- Thirty plates, hinged edge to edge, form the rim of a metal rover wheel of 170 mm radius, 144 mm wide. The plate grips the soil.
- Hinge pins are 5 mm thick, on a radius of 164.5 mm, 34.4 mm apart.
- Springs hold the same pins with eyes 8 mm wide, at 15, 35 and 55 mm to each side of the wheel's middle. Eyes and pin heads reach 3.2 mm from the pin's axis.
- One plate may carry 445 N on a stone.
- Sharp volcanic sand, no lubrication, and nothing but metal on the ground.
- The wheels of one rover need 120 plates, and one rover is built a year.

A flat strip would bend between the spring eyes, and the hinges would wear on the ground. One fold cures both: a V-shaped grouser, 9 mm high, across the whole width. Its two flanks alone give 2 × 0.5 × 7.8³ × sin² 60° / 12 = 30 mm⁴, against 0.36 for the flat strip. Square to the plate, its crest stands about 3 mm beyond knuckles, eyes and pin heads, and takes the wear. When the wheel stands on two grousers, 1.4 mm is left under the hinge between them.

Each edge has four knuckles curled to a 5.2 mm bore. The two edges use alternate spaces between the spring eyes and share the middle one, with 0.3 mm of clearance to the eyes and 0.6 mm between the two knuckles in the middle, so every plate is the same.

I use hard 301 strip, 0.5 mm thick, for wear and rust. It is laser cut, and the grouser is formed over a mandrel with 2 mm inside radii. Such thin plates would tangle in a tumbler, so they are brushed.

The part in build123d (millimetres):

```python
"""Tread plate."""

from math import cos, radians, sin
from build123d import *

WHEEL_R = 170
WHEEL_W = 144
PLATES = 30  # count
STEP = 360 / PLATES
PIN_HOLE = 5.2
EYE_R, EYE_TURN = PIN_HOLE / 2, 280
TREAD_T, TREAD_NOTCH, KNUCKLE_GAP = 0.5, 7, 0.3
GROUSER_H, GROUSER_R, GROUSER_CREST, GROUSER_FLANK = 9, 2, 1, 60  # it stands 3 over knuckles, spring eyes and pin heads, and takes the wear
WEB_R = WHEEL_R - GROUSER_H - TREAD_T
HINGE_R = (WEB_R + TREAD_T + EYE_R) / cos(radians(STEP / 2))
TREAD_PITCH = 2 * HINGE_R * sin(radians(STEP / 2))
GROUSER_SLANT = (GROUSER_H - (2 * GROUSER_R + TREAD_T) * (1 - cos(radians(GROUSER_FLANK)))) / sin(radians(GROUSER_FLANK))
GROUSER_FOOT = GROUSER_CREST / 2 + (2 * GROUSER_R + TREAD_T) * sin(radians(GROUSER_FLANK)) + GROUSER_SLANT * cos(radians(GROUSER_FLANK))
TREAD_RUN = (GROUSER_CREST / 2, (-GROUSER_FLANK, GROUSER_R), GROUSER_SLANT, (GROUSER_FLANK, GROUSER_R), TREAD_PITCH / 2 - GROUSER_FOOT, (EYE_TURN, EYE_R))
LEAF_ROW = 35
TINES = 3
TINE_W = 8
TINE_PITCH = 20
SIDES = (-1, 1)


def polar(r, angle, z=0):
    return Vector(r * cos(radians(angle)), r * sin(radians(angle)), z)


def bent_section(t, run, both_ways=False):
    """Sheet of thickness t that leaves the origin along x: flats, and bends as (angle, inner radius)."""
    ends = []
    with BuildSketch() as section:
        with BuildLine():
            for lift in (0, t):
                at, heading = Vector(0, lift), 0
                for leg in run:
                    if isinstance(leg, tuple):
                        turn, r = leg
                        r = r + t - lift if turn > 0 else -r - lift
                        centre = at + polar(r, heading + 90)
                        to = centre + polar(r, heading + turn - 90)
                        ThreePointArc(at, centre + polar(r, heading + turn / 2 - 90), to)
                        heading += turn
                    else:
                        to = at + polar(leg, heading)
                        Line(at, to)
                    at = to
                ends.append(at)
            Line(*ends)
            Line((0, 0), (0, t))
        make_face()
        if both_ways:
            mirror(about=Plane.YZ)
    return section.sketch


def knuckles():
    """The spans along a hinge that the springs' eyes leave free; the two plates take them in turn."""
    eyes = [row * LEAF_ROW + (k - (TINES - 1) / 2) * TINE_PITCH for row in SIDES for k in range(TINES)]
    edges = sorted([0, 0, *[side * (WHEEL_W / 2 + KNUCKLE_GAP) for side in SIDES], *[z + side * TINE_W / 2 for z in eyes for side in SIDES]])
    return [(a + KNUCKLE_GAP, b - KNUCKLE_GAP) for a, b in zip(edges[::2], edges[1::2])]


def tread_plan(reach, web=TREAD_PITCH - 2 * TREAD_NOTCH):
    with BuildSketch() as plan:
        Rectangle(web, WHEEL_W)
        for k, (a, b) in enumerate(knuckles()):
            with Locations(((-1) ** k * reach / 2, (a + b) / 2)):
                Rectangle(reach, b - a)
    return plan.sketch


with BuildPart() as plate:  # about its grouser's crest; the knuckles curl outward
    extrude(bent_section(TREAD_T, TREAD_RUN, True), WHEEL_W / 2, both=True)
    extrude(Plane.XZ * tread_plan(TREAD_PITCH), TREAD_PITCH, both=True, mode=Mode.INTERSECT)

result = plate.part
```
